- What it does: holds the foot of a steel tube on a heated plate and presses a seal there.
- Tube: 288 mm outside, 3 mm wall, 400 mm tall; its foot stands on the plate.
- Plate: eight M6 threads on a 158 mm radius, first at 22.5°.
- Seal: O-ring of 3 mm cord, mean diameter 298 mm, in a 2.3 mm deep groove in the plate. It pushes back with roughly 5 N per mm of length.
- Melt inside reaches 0.5 bar at 190 °C. People lean on the top of the tube with 300 N.
- Room: on the plate, the press column comes in to a radius of 170 mm, the latch post to 171 mm and bleed screws to 173 mm.
- Quantity: 100 a year.

A flat ring is enough: it covers the groove and spreads the pull of eight screws. It is laser cut from S235 plate, the same steel as the tube, so the two weld readily and take one PTFE coat.

The bore is 288.2 mm, which slips over the tube with 0.1 mm all round. The outside is 336 mm, 2 mm short of the column. That leaves 6.7 mm of metal outside the 6.6 mm screw holes. Inside them, 9 mm stay free between screw heads and tube for the weld.

Thickness follows from the seal. The screws are 124 mm apart along their circle, and over that span 5 N/mm bows an 8 mm ring by about 0.014 mm. A 4 mm ring would bow eight times as much.

The part in OpenSCAD (millimetres):

```openscad
// Guide flange.

$fn = 96;

CLEAR_6 = 6.6;

BORE = 282;
GUIDE_T = 3;
FLANGE_D = 336;
FLANGE_T = 8;

translate([0, 0, -FLANGE_T])
    linear_extrude(height = FLANGE_T)
        difference() {
            circle(d = FLANGE_D, $fn = 360);
            circle(d = BORE + 2 * GUIDE_T + 0.2, $fn = 360);
            for (i = [0:7])
                rotate(22.5 + i * 45)
                    translate([158, 0])
                        circle(d = CLEAR_6);
        }
```
